A small suction fan in a robot vacuum needs its impeller closed on the inlet side. The impeller is ABS, 60 mm across, with nine blades whose tops lie in one plane; call that z 0, with z toward the inlet. At their tops the blades start at radius 14.65.

The fixed cover's inner face is at z 2.3. Its round eye, 30.4 mm wide, is where air comes in, and guard bars cross it from z 3.7 upward near the edge, and from z 2.3 inside radius 11.7. Air must not leak back from the rim to the eye more than it has to. The whole wheel turns at up to 22,000 rpm, so your part has to stay centred and attached for life, in dusty air. We build 100,000 a year, one in each.

ABS is chosen because the impeller is ABS and the two can then be welded ultrasonically. The disc is moulded with two ring ridges, at radius 18 and 27, 0.4 mm high. They melt where they cross the blades, so each blade is held at two places.

The disc is 1.2 mm thick and clears the cover by 1.1 mm. Leakage is limited at the eye, where a collar 29.7 mm across runs in the 30.4 mm hole with a gap of nearly 0.4 mm. It ends at z 3.2, half a millimetre below the guard bars, and its 27.4 mm bore clears the deeper ones.

A short spigot, 0.8 mm deep, fits between the blades' inner ends and centres the shroud for welding. It is 29.2 mm across at its root between blades that leave 29.3 mm, which leaves 0.05 mm all round. With a spigot of 28.9 mm the shroud could sit 0.2 mm off centre, and its 3.1 g would then pull sideways with 0.0031 × 0.0002 × 2,304² = 3.3 N at 22,000 rpm. At 0.05 mm a quarter of that is left, 0.8 N or 0.16 g mm. That is still too much, so each wheel is balanced after welding, by a shallow cut in the disc near its rim, to 6.3 / 2,304 × 21 g = 0.06 g mm, where 21 g is the wheel with its motor's rotor. At 69 m/s the rim's stress is at most 1,050 × 69² = 5 MPa.

The part in CadQuery (millimetres):

```python
"""Shroud. The ridges melt where they cross the blades; the welded wheel is then balanced."""

import math

import cadquery as cq

DRAFT = 1
WELD_RIDGE = (0.8, 0.4)  # energy director of an ultrasonic weld: width and height
IMPELLER_R, BLADE_H, BLADES, EYE_BORE = 30, 6, 9, 27.4


def polar(r, angle):
    return cq.Vector(r * math.cos(math.radians(angle)), r * math.sin(math.radians(angle)), 0)


def turned(*points):
    """A section of (radius, height) points, revolved about z."""
    return cq.Workplane("XZ").polyline(points).close().revolve(360, (0, 0, 0), (0, 1, 0))


def weld_ring(r, z, way):
    """An energy director round the axis, on a face at z, pointing up (way 1) or down (-1)."""
    width, height = WELD_RIDGE
    return turned((r - width / 2, z), (r + width / 2, z), (r + 0.1, z + way * height), (r - 0.1, z + way * height))


def make_blades():
    """Blades that sweep back from a clockwise turn, with their tops on the shroud's face at z = 0."""
    inner = EYE_BORE / 2 + 1.3
    spine = [polar(r, angle) for r, angle in ((inner, 0), (22.5, 33), (IMPELLER_R - 0.9, 58))]
    across = [polar(0.6, angle) for angle in (-35, 2, 30)]
    a = [(p + n).toTuple()[:2] for p, n in zip(spine, across)]
    b = [(p - n).toTuple()[:2] for p, n in zip(spine, across)]
    vane = (
        cq.Workplane("XY", origin=(0, 0, -BLADE_H))
        .moveTo(*a[0])
        .threePointArc(a[1], a[2])
        .lineTo(*b[2])
        .threePointArc(b[1], b[0])
        .close()
        .extrude(BLADE_H, taper=DRAFT)
        .val()
    )
    return cq.Workplane("XY").polarArray(0, 0, 360, BLADES).eachpoint(lambda loc: vane.moved(loc))


# The shroud as moulded, with two ring ridges for its weld. Its spigot lies between the blades' inner ends,
# and its collar runs in the cover's eye.
r = EYE_BORE / 2
shroud = turned((r, 3.2), (r, 1), (r - 0.15, -0.8), (r + 0.85, -0.8), (r + 0.9, 0), (IMPELLER_R, 0),
                (IMPELLER_R - 0.05, 1.2), (r + 1.15, 1.2), (r + 1.1, 3.2))
blades = make_blades()
for share in (0.6, 0.9):
    shroud = shroud.union(weld_ring(share * IMPELLER_R, 0, -1).cut(blades))

result = shroud
```
